- Seals a refrigerated chamber twice: between its bowl and the housing's top, and against the closed lid.
- Datum: chamber axis, and the top of the housing sheet (z 0).
- Housing: 1.5 sheet with a hole of Ø214.
- Bowl: inside Ø216, with a flat rim at z −4.5 that reaches out to Ø240.
- Lid, shut: a flat ring at z 5, from Ø202 to Ø248. Inside it the lid dips into the chamber, within Ø202. Leant on, the lid sinks 1 more.
- A rotor of Ø199 is lifted out through the middle.
- The lid is shut with one hand, about 20 times a day, so the seal must yield softly.
- From −9 to 40 °C, with condensation, detergent and 70% ethanol.
- Replaced by hand, without tools. 2,000 a year.

Two seals in one ring, both soft: this calls for skinned EPDM sponge. It yields under a hand's push, stays supple in the cold, and its skin keeps water out. It is compression moulded. The groove for the sheet opens outward, so it is formed by a steel ring round the outside, and the soft part peels inward off it.

The ring is worked over the edge of the housing's hole, so it needs no glue. Its flange below the sheet is 4.2 high when free and fills a gap of 3.0, a squeeze of 29%. A lip runs 12.5 down the bowl's inside wall, so that drips land in the bowl and not on its rim.

The bead above the sheet has a rounded crown, 6.8 high when free. The lid presses it to 5.0, or 26%, and the extra 1 mm is still within the sponge's reach. The inside stays at Ø208 or more, which clears the rotor.

The part in build123d (millimetres):

```python
"""Gasket, drawn free. Its axis is the chamber's; the top of the housing sheet, z 0 in the brief, is at z = DECK (214) here."""

from build123d import *

DECK = 214
SKIN = 1.5
BOWL_R = 108
BOWL_RIM = 209.5
OPENING_R = 107


def outline(points):
    """A face through the points; a third number rounds that corner."""
    face = Face(Wire.make_polygon([p[:2] for p in points]))
    for p in points:
        if len(p) > 2:
            face = face.fillet_2d(p[2], [face.vertices().sort_by_distance(p[:2])[0]])
    return face if face.normal_at().Z > 0 else -face


def turned(profile, mode=Mode.ADD):
    return revolve(Plane.XZ * (profile if isinstance(profile, Face) else outline(profile)), Axis.Z, mode=mode)


GASKET = [(105, 197), (BOWL_R, 197), (BOWL_R, BOWL_RIM - 0.6), (114, BOWL_RIM - 0.6), (114, DECK - SKIN + 0.6), (OPENING_R, DECK - SKIN + 0.6), (OPENING_R, DECK),
          (116, DECK), (116, 217.2, 1), (114, 217.2, 0.5), (110, 221.6, 2), (104, 216, 2)]

with BuildPart() as p:
    turned(GASKET)

result = p.part
```
